A duplex lifting chain 16B-2 closes through this part, which takes the place of three 25.4 mm pitches and lifts a carriage: 12.7 kN in work, 25 kN at the drive's peak. Each chain end brings a pin 8.28 mm in diameter through two rows 31.88 mm apart, with a pair of plates, 6.2 mm together and 21 mm high, in the middle. Two carriage bars rest on the part from above, 37 mm below the upper pin and no nearer to the middle than 36 mm, and must lift off freely if the carriage lands; it passes between seats 110 mm apart, with 16 mm from the chain's middle to a plate in front. In one bar a slack-chain switch, 12 mm in diameter, looks down on the part from 1 mm above it, 46 mm to the side of the chain's middle and 4 mm behind it. One per machine makes 40 a year.

In effect this is a long inner link with shoulders. The pin holes are 76.2 mm apart, and the body is 57 mm wide, like the chain's inner links. A slit 6.6 mm wide and 27 mm deep in each end takes the middle plates.

The shoulders widen it to 108 mm, leaving 1 mm to each seat. Each is 22 mm deep and 25 mm thick. With half the load 16.5 mm out, the stress is 6,350 x 16.5 / 2,017 = 52 MPa. S355 would yield at 6.6 times the working load, before the 106 kN chain breaks at 8.3 times; tempered 42CrMo4 doesn't. Root radii of 5.5 mm end at 34 mm from the middle, so the bars sit flat.

At the pins the net section carries 12,700 / (16.6 x 50.4) = 15 MPa. The bar is bought tempered and sawn, tongues and slits are milled from both faces, and the 8.4 mm holes are drilled across. Nothing fastens the bars to the shoulders, so the part can run on down alone.

The model, in CadQuery:

```python
"""Chain anchor. A long inner link with two shoulders. A connecting link pins the chain's lower end to it; the loaded upper end is riveted, since no clip passes between the top bars.

The carriage only rests on the shoulders. If the forks land on something, the anchor runs on alone, which opens the slack-chain switch and spares the idler.

The origin lies in the middle, level with the shoulders' upper faces and 37 below the upper pin; z points up."""

import cadquery as cq

SIDES = (1, -1)  # upper, lower
CHAIN_PITCH = 25.4
ANCHOR_PITCHES = 3  # of these, the anchor takes the place of so many
CARRIAGE_Z = 365
CARRIAGE_H = 1125
CARRIAGE_TOP = CARRIAGE_Z + CARRIAGE_H
TOP_BAR_NOSE = 25
ANCHOR_W, ANCHOR_T, ANCHOR_H, ANCHOR_SLIT, ANCHOR_PIN_Z = 57, 25, 100, 6.6, CARRIAGE_TOP + 12  # its tongues are as wide as the chain's inner links
ANCHOR_L, ANCHOR_SHOULDER, ANCHOR_ROOT_R, ANCHOR_SLIT_L, ANCHOR_BORE = 108, 22, 5.5, 27, 8.4
ANCHOR_Z = CARRIAGE_TOP - TOP_BAR_NOSE  # where the top bars rest on its shoulders
ANCHOR_PINS = [ANCHOR_PIN_Z - ANCHOR_Z - k * CHAIN_PITCH for k in (0, ANCHOR_PITCHES)]
ANCHOR_TOP, ANCHOR_BOTTOM = ((sum(ANCHOR_PINS) + s * ANCHOR_H) / 2 for s in SIDES)

shoulders = cq.Workplane(origin=(0, 0, -ANCHOR_SHOULDER / 2)).box(ANCHOR_L, ANCHOR_T, ANCHOR_SHOULDER)
slits = (
    cq.Workplane("XZ")
    .pushPoints([(0, ANCHOR_TOP), (0, ANCHOR_BOTTOM)])
    .slot2D(2 * ANCHOR_SLIT_L, ANCHOR_SLIT, 90)  # for the end links' middle plates
    .extrude(ANCHOR_T, both=True)
)
bores = (
    cq.Workplane("YZ")
    .pushPoints([(0, z) for z in ANCHOR_PINS])
    .circle(ANCHOR_BORE / 2)
    .extrude(ANCHOR_W, both=True)
)

anchor = (
    cq.Workplane(origin=(0, 0, (ANCHOR_TOP + ANCHOR_BOTTOM) / 2))
    .box(ANCHOR_W, ANCHOR_T, ANCHOR_H)
    .union(shoulders)
    .edges("|Y")
    .edges(cq.selectors.BoxSelector(
        (-ANCHOR_W / 2 - 1, -ANCHOR_T, -ANCHOR_SHOULDER - 1),
        (ANCHOR_W / 2 + 1, ANCHOR_T, 1),
    ))
    .fillet(ANCHOR_ROOT_R)
    .cut(slits)
    .cut(bores)
)

result = anchor
```
